Eight cam followers drive an indexing table through this hub, which turns on two taper bearings (75 x 105 x 20, outer rings 16 high) round a 75 mm post. With heights from the machine bed, the bearings' inner rings end at 33 and 112; the followers point outward at height 70, every 45 degrees from 22.5, on 14 x 20 studs, notched 14.6 mm behind collars that seat at 60 mm radius; the cam's rib comes in to 63 mm radius; and the table above seats at 126, with a 122 mm bore 8.5 mm deep, six M8 threads on a 140 mm circle at 0, 45, 135, 180, 225 and 315 degrees, and a 6 mm dowel at 67.5 degrees. Each follower brings up to 3,600 N about 9 mm outside its seat, reversing every step; oil stands at 97, and 400 hubs are needed yearly.

Reversing loads on pressed studs call for a strong hub, so it is turned from heat-treated 42CrMo4. It needs no hardened surface, because the rollers run on their own races.

The middle stays solid from 39 to 61 mm radius, which leaves about 16 mm of steel between stud bores at their inner ends. The bores are reamed on a rotary axis for even spacing and run right through. Flat spot faces seat the collars. An M6 set screw, reached from the upper bearing well, locks each stud by its notch. The hub's 61 mm radius clears the cam's rib by 2 mm.

The outer rings sit against steps at heights 53 and 92, back to back, which widens the span against tilt. Both seats, pilot and rim are ground in one holding.

The 8 mm rim takes the table screws from below, midway between followers. Cross holes at height 82 let oil in under the upper bearing, and others at 113 let air out.

The model, in build123d:

```python
"""Turret."""

from build123d import *

SHAFT_Z = 70
STOPS = 8
STEP = 360 / STOPS
FIT, PRESS = 0.02, 0.03  # play of a locating fit, which comes off the shaft; interference of a press fit
PAD_Z = 33
OUTPUT_BEARING = (75, 105, 20, 16)
OUTPUT_SEAT = OUTPUT_BEARING[1] - PRESS
CAGE = 4  # room for the cage behind a cup
ROLLER_W = 14
STUD_D = 14
STUD_L = 20
STUD_SEAT_R = 60
TABLE_Z0 = 126
HUB_D, HUB_Z, HUB_BORE, WELL_D, WELL_Z, CUP_WAY = 122, 38, 78, 98, 88, 106
PILOT_D, PILOT_Z, RIM_D, RIM_Z = 122, 134, 160, 118
JOINT_PCD = 140
JOINT_HOLE = 9
DOWEL_OUT = 6
DOWEL_SLOT = (10, 6.03)
SPOT_D = 22
GRUB_D = 6
GRUB_R = 45
LOWER_Z, UPPER_Z = PAD_Z + OUTPUT_BEARING[2], WELL_Z + CAGE  # backs of the cups
OILWAY_D, OILWAY_Z = 5, (82, 113)  # oil enters under the upper bearing, and air leaves over it
TURRET_OUT = [(PILOT_D - FIT, PILOT_Z, 0.5), (PILOT_D - FIT, TABLE_Z0), (RIM_D, TABLE_Z0, 0.5), (RIM_D, RIM_Z, 0.5), (HUB_D, RIM_Z, -1), (HUB_D, HUB_Z, 1)]
TURRET_IN = [(OUTPUT_SEAT, HUB_Z, 0.5), (OUTPUT_SEAT, LOWER_Z), (WELL_D, LOWER_Z), (WELL_D, LOWER_Z + CAGE),
             (HUB_BORE, LOWER_Z + CAGE), (HUB_BORE, WELL_Z), (WELL_D, WELL_Z), (WELL_D, UPPER_Z), (OUTPUT_SEAT, UPPER_Z),
             (OUTPUT_SEAT, UPPER_Z + OUTPUT_BEARING[3]), (CUP_WAY, UPPER_Z + OUTPUT_BEARING[3] + 2), (CUP_WAY, PILOT_Z, 0.5)]
UP = (Align.CENTER, Align.CENTER, Align.MIN)
STATIONS = [Rot(0, 0, (k + 0.5) * STEP - 90) for k in range(STOPS)]
STUDS = [station * Pos(STUD_SEAT_R, 0, SHAFT_Z) * Rot(0, 90, 0) for station in STATIONS]
OILWAYS = [Rot(0, 0, a) * Pos(HUB_D / 2, 0, z) * Rot(0, 90, 0) for a in (90, 270) for z in OILWAY_Z]


def circle(pcd, count, start=0):
    return [place.position for place in PolarLocations(pcd / 2, count, start)]


JOINT_HOLES = [p for p in circle(JOINT_PCD, STOPS) if abs(p.X) > 1]  # midway between the rollers; the table has no threads at 90 and 270 degrees
DOWEL_ANGLE = 1.5 * STEP
TABLE_DOWEL = Rot(0, 0, DOWEL_ANGLE) * Pos(JOINT_PCD / 2, 0, TABLE_Z0)


def turned(rows, plane=Plane.XZ):
    with BuildPart() as part:
        with BuildSketch(plane) as half:
            Polygon(*[(d / 2, z) for d, z, *_ in rows], align=None)
            for d, z, size in (row for row in rows if len(row) == 3):
                (chamfer if size > 0 else fillet)(half.vertices().sort_by_distance((d / 2, z, 0))[0], abs(size))
        revolve(axis=Axis(plane.origin, plane.y_dir))
    return part.part


with BuildPart() as turret:
    add(turned(TURRET_OUT + TURRET_IN))
    with Locations(STUDS):
        Hole((STUD_D - PRESS) / 2, STUD_L + 4)
        Cylinder(SPOT_D / 2, ROLLER_W, align=UP, mode=Mode.SUBTRACT)
    with Locations(STATIONS), Locations((GRUB_R, 0, SHAFT_Z)):
        Cylinder(GRUB_D / 2, WELL_Z - SHAFT_Z, align=UP, mode=Mode.SUBTRACT)
    with Locations(JOINT_HOLES):
        Hole(JOINT_HOLE / 2)
    with BuildSketch(TABLE_DOWEL):
        SlotOverall(*DOWEL_SLOT)
    extrude(amount=-DOWEL_OUT - 0.5, mode=Mode.SUBTRACT)
    with Locations(OILWAYS):
        Hole(OILWAY_D / 2, HUB_D / 4)

result = turret.part
```
